Cable trays and leads on a gantry loader rest on flat steel brackets, 40 mm wide and 4 or 5 mm thick, that stick out from the side of a tube. This piece joins such a bracket to the tube. Measured from the bracket's underside, the tube's side goes down 45 mm, the last 12 mm of it rounded, and has two M5 threads 19 mm down and 24 mm apart. Some brackets also have a 5 mm thick rib down their middle. The worst bracket carries 60 N of tray, chain and cables at 110 mm from the tube. Yearly need: 1,300.

The same 40 × 5 mm flat bar as the bracket does the job: sawn to 33 mm, it needs no other shaping, and in S235 it can be welded under the bracket's root. At 33 mm it ends just where the tube's corner starts to round, which gives the longest lever against tipping.

The load makes 60 N × 110 mm = 6.6 N m. The screws sit 14 mm above the lower edge, so together they pull 470 N, little for two M5. Across the two 5.5 mm holes, 29 mm of bar is left, and the bending stress is 6,600 / (29 × 5²/6) = 55 MPa, even without a rib.

With the holes 24 mm apart, an 8.5 mm screw head clears the rib by about 5 mm. They are drilled in a jig after welding, so that the bracket comes out level.

The model, in build123d:

```python
"""Tray bracket foot, drawn lying flat: x = 0 is the edge under the bracket, -x points down the tube, and z = 0 lies on the tube."""

from build123d import *

def row(count, pitch, middle=0):
    return [middle + (k - (count - 1) / 2) * pitch for k in range(count)]


def grid(xs, ys):
    return [(x, y) for x in xs for y in ys]


CLEAR = {4: 4.5, 5: 5.5, 6: 6.6, 8: 9, 12: 14}
BRACKET_W = 40
BRACKET_T = 5
BRACKET_FOOT_H, BRACKET_SCREWS = 33, grid(row(2, 24), [-19])


def top(z):
    return Plane.XY.offset(z)


def spots(plane, points, back=False):
    """Places on a plane, pointing out of it, or out of its back."""
    return [plane.location * Pos(*p) * Rot(180 * back, 0, 0) for p in points]


def drilled(plane, points, d, depth):
    with Locations(*spots(plane, points)):
        Hole(d / 2, depth)


def slab(xs, ys, zs, mode=Mode.ADD):
    with Locations(tuple(min(v) for v in (xs, ys, zs))):
        Box(*(abs(v[1] - v[0]) for v in (xs, ys, zs)), align=Align.MIN, mode=mode)


with BuildPart() as part:
    slab((-BRACKET_FOOT_H, 0), row(2, BRACKET_W), (0, BRACKET_T))
    drilled(top(BRACKET_T), [(z, s) for s, z in BRACKET_SCREWS], CLEAR[5], BRACKET_T)

result = part.part
```
